- Job: the body of a hand-held rack that locates a well plate over a magnet deck. It is lifted, turned over and flicked by hand.
- Datum: centre of the deck's seat, z up, x lengthwise.
- Deck: 128 x 86 mm, 5.7 thick; beside the guides its lowest 1.5 mm is set back 0.5 mm, clear of a blend at their roots. M2.5 screws at (±60, ±22.5) reach z = -4.5; M3 screws at (±60, 0) reach -5.7.
- Plate: 127.76 x 85.48 mm, ±0.25, standing at z = 5.7. Hold a nominal one within 0.5 mm of centre, with finger room along its sides.
- Two height screws, M10 x 1.5, at (±72.5, 0): 21 long, with a collar 11.5 across and 1.5 thick at the foot. Their tops travel from z = 5.7 to 15.2. The base stops the collar at the top.
- On each lies a clip 18.5 wide and 0.8 thick that slides along x, must not turn, and stops at z = 5.7. Its upturned tab comes in to x = 81.2.
- Feet: 5 mm high, stuck on below. The height screws must clear the bench.
- Load: 30 N on the plate.
- Limits: 200 x 120 mm, 500 g.
- Wiped with water or ethanol.
- 300 a year, without costly tooling.

At 300 a year I mill the base from 6061-T6 plate in two set-ups and anodise it. Posts and cheeks stay in one piece with it, so the nest's 128.5 x 86.3 mm opening depends on no joint.

The slab is 12 mm thick. With the 5 mm feet its seat is 17 mm above the bench, and the height screws reach down 15.3. The guides rise 17 mm, which keeps a clip at its highest 1 mm below their tops. Their upper 3 mm slopes at 45 degrees to lead the plate in.

Each clip runs in a 19 mm channel, open at both ends for the cutter and for drainage. Below it are 10 mm of M10 thread and a recess 12 mm across, whose end stops the collar.

A 7 mm deep hollow saves about 150 g. It ends at x = ±54, because the deck's screw holes go up to 9 mm deep and would break through its 5 mm floor. The rim slopes back 20 degrees above and below a ridge, for grip either way up.

CAD program (CadQuery, mm):

```python
"""Base. Here z = 0 is its underside; the deck's seat, the brief's datum, is at z = 12."""

import cadquery as cq

BASE_L, BASE_W, BASE_T = 164, 106.5, 12  # where the slopes meet
CORNER_R, RIDGE_Z, RIM_ANGLE = 7.5, 5, 20
TOP_EDGE_R, RIDGE_R, BOTTOM_EDGE_R, ROOT_R = 2, 3, 1, 0.5
RUN_OUT_R = 2  # of the rounded edge at each guide
HOLLOW_L, HOLLOW_W, HOLLOW_DEPTH, HOLLOW_R = 108, 76, 7, 10  # lightens it for flicking by hand
NEST_L, NEST_W = 128.5, 86.3
GUIDE_H, LEAD_IN = 17, 3
POST_X, POST_W, POST_OUT, POST_R = 47, 9, 51, 1
HOUSING_OUT, HOUSING_W, CHANNEL_W, CHEEK_R, EDGE_BREAK = 79.5, 31, 19, 0.8, 0.3
CARRIER_T, BACKING_T = 4.2, 1.5  # the magnets stand 0.8 proud, under well bottoms that lie 1 or more up
SCREW_X, SCREW_Y = 60, 22.5
CSK_M = 2.5
CSK_TAP_DEPTH = 6
CAP_M = 3
CAP_TAP_DEPTH = 7
CSK_CORE, CAP_CORE, CORE_BEYOND = 2.05, 2.5, 2  # tap drills
CLIP_X, CLIP_LIFT = 72.5, 9.5
LIFT_M = 10
LIFT_L = 21
COLLAR_T = 1.5
RECESS_D = 12
DECK_T = BACKING_T + CARRIER_T
FLOOR_Z = BASE_T + DECK_T  # the channel floors lie level with the deck
GUIDE_Z = BASE_T + GUIDE_H
RECESS_DEPTH = FLOOR_Z + CLIP_LIFT - LIFT_L + COLLAR_T
CSK_SCREWS = [(i * SCREW_X, j * SCREW_Y) for i in (-1, 1) for j in (-1, 1)]
CAP_SCREWS = [(-SCREW_X, 0), (SCREW_X, 0)]
CLIPS = [(-CLIP_X, 0), (CLIP_X, 0)]


def at_root(edge):
    """Whether an edge lies where a post or clip housing meets the slab."""
    c = edge.Center()
    x, y = abs(c.x), abs(c.y)
    post = abs(x - POST_X) < POST_W / 2 + 0.1 and NEST_W / 2 - 0.1 < y < POST_OUT + 0.1
    housing = NEST_L / 2 - 0.1 < x < HOUSING_OUT + 0.1 and y < HOUSING_W / 2 + 0.1
    return RIDGE_Z + 1 < c.z < BASE_T + 0.1 and (post or housing)


def with_guides(slab, blend):
    """A slab with the posts and clip housings blended into it."""
    posts = (
        cq.Workplane(origin=(0, 0, RIDGE_Z))
        .rarray(2 * POST_X, NEST_W / 2 + POST_OUT, 2, 2)
        .rect(POST_W, POST_OUT - NEST_W / 2)
        .extrude(GUIDE_Z - RIDGE_Z)
        .edges("|Z")
        .fillet(POST_R)
    )
    housings = (
        cq.Workplane(origin=(0, 0, RIDGE_Z))
        .rarray(NEST_L / 2 + HOUSING_OUT, 1, 2, 1)
        .rect(HOUSING_OUT - NEST_L / 2, HOUSING_W)
        .extrude(GUIDE_Z - RIDGE_Z)
        .edges("|Z")
        .fillet(CHEEK_R)
    )
    return slab.union(posts).union(housings).edges().filter(at_root).fillet(blend)


ridge = cq.Sketch().rect(BASE_L, BASE_W).vertices().fillet(CORNER_R)
ridge_plane = cq.Workplane(origin=(0, 0, RIDGE_Z))
lower = ridge_plane.placeSketch(ridge).extrude(-RIDGE_Z, taper=RIM_ANGLE)
base = (
    cq.Workplane(origin=(0, 0, RIDGE_Z))
    .placeSketch(ridge)
    .extrude(BASE_T - RIDGE_Z, taper=RIM_ANGLE)
    .union(lower)
    .edges()
    .filter(lambda e: abs(e.Center().z - RIDGE_Z) < 0.1)
    .fillet(RIDGE_R)
    .edges(">Z")
    .fillet(TOP_EDGE_R)
    .edges("<Z")
    .fillet(BOTTOM_EDGE_R)
)

# Guides: a small blend on the flat top, a wider one where the rounded edge runs into them
flat = cq.Workplane().box(2 * BASE_L, 2 * BASE_W, 2 * BASE_T)
base = with_guides(base, RUN_OUT_R).intersect(with_guides(flat, ROOT_R))
channel = cq.Workplane(origin=(0, 0, FLOOR_Z)).box(
    BASE_L, CHANNEL_W, GUIDE_H, centered=(True, True, False)
)
base = (
    base.cut(channel)
    .edges(">Z")
    .filter(lambda e: abs(e.Center().x) < NEST_L / 2 - 1)
    .fillet(POST_R)
    .edges(">Z")
    .filter(lambda e: abs(e.Center().x) > NEST_L / 2 - 1)
    .chamfer(EDGE_BREAK)
)

# Lead-in round the mouth of the nest
lead_in = (
    cq.Workplane(origin=(0, 0, GUIDE_Z - LEAD_IN))
    .rect(NEST_L, NEST_W)
    .workplane(offset=LEAD_IN)
    .rect(NEST_L + 2 * LEAD_IN, NEST_W + 2 * LEAD_IN)
    .loft(ruled=True)
)
base = base.cut(lead_in)

# Threads for the height screws, open below, with the recesses in which their collars run
base = base.cut(cq.Workplane().pushPoints(CLIPS).circle(LIFT_M / 2).extrude(GUIDE_Z))
base = base.cut(cq.Workplane().pushPoints(CLIPS).circle(RECESS_D / 2).extrude(RECESS_DEPTH))

# Blind tapped holes for the deck
for places, thread, core, depth in (
    (CSK_SCREWS, CSK_M, CSK_CORE, CSK_TAP_DEPTH),
    (CAP_SCREWS, CAP_M, CAP_CORE, CAP_TAP_DEPTH),
):
    bottom = (0, 0, BASE_T - depth)
    base = base.cut(
        cq.Workplane(origin=bottom).pushPoints(places).circle(thread / 2).extrude(depth)
    )
    base = base.cut(
        cq.Workplane(origin=bottom).pushPoints(places).circle(core / 2).extrude(-CORE_BEYOND)
    )

hollow = (
    cq.Workplane()
    .box(HOLLOW_L, HOLLOW_W, HOLLOW_DEPTH, centered=(True, True, False))
    .edges("|Z")
    .fillet(HOLLOW_R)
)
result = base.cut(hollow)
```
